A warrior robot toy wears a small blunt barrel on each shoulder, pointing straight ahead.

- Datum: the crown of a steel arch, 9.5 mm wide and curved to a 13.4 mm outside radius, with a 4.3 mm upright hole.
- One M3.5 screw, 12 mm long, comes down through the block and the arch into a nut. Its head is 6 mm across and 2.3 mm high.
- Screw heads under the robot's antennae pass 8.5 mm above the crown and must not touch.
- The barrel reaches at least 25 mm ahead of the screw.
- It survives an 8 N finger push at its tip.
- No sharp end. Moulds, if any, have no sliding cores.
- 100,000 a year.

Headroom comes first: 8.5 mm less the 2.3 mm screw head leaves 6.2 mm, so the block is 6 mm high.

It is an eye, 8.4 mm across, around a 4.3 mm hole. That leaves a 2 mm wall and a full seat for the screw head. A low foot, 6.6 mm across, rests on the arch.

The barrel is a round peg that tapers from 4.1 to 3.6 mm and ends 27 mm from the screw. Where it leaves the eye, 8 N at the tip gives 8 × 22.8 = 182 N mm on 6.8 mm³, or 27 MPa. ABS yields at around 40. The tip's edge is rounded by 0.3 mm.

A mould parted along the peg's axis releases both peg and eye without a slide, and a core pin makes the hole.

The part in CadQuery (millimetres):

```python
"""Shoulder block. An eye on a low foot, with a tapering peg toward -Y."""

import cadquery as cq

HOLE = 4.3
DRAFT = 1
BLOCK_D, BLOCK_H, BLOCK_FOOT_D, BLOCK_FOOT_H = 8.4, 6, 6.6, 0.4
PEG_ROOT, PEG_TIP, PEG_L, PEG_EDGE = 4.2, 3.6, 27, 0.3
PEG_Z = (BLOCK_H + BLOCK_FOOT_H) / 2

eye = (
    cq.Workplane("XY", origin=(0, 0, PEG_Z))
    .circle(BLOCK_D / 2)
    .extrude(BLOCK_H - PEG_Z, both=True, taper=DRAFT)
)
foot = cq.Workplane("XY").circle(BLOCK_FOOT_D / 2).extrude(BLOCK_FOOT_H)
peg = (
    cq.Workplane("XZ", origin=(0, 0, PEG_Z))
    .circle(PEG_ROOT / 2)
    .workplane(offset=PEG_L)
    .circle(PEG_TIP / 2)
    .loft(ruled=True)
    .faces("<Y")
    .edges()
    .fillet(PEG_EDGE)
)

result = (
    eye.union(foot)
    .union(peg)
    .faces(">Z")
    .workplane(origin=(0, 0, 0))
    .hole(HOLE)
)
```
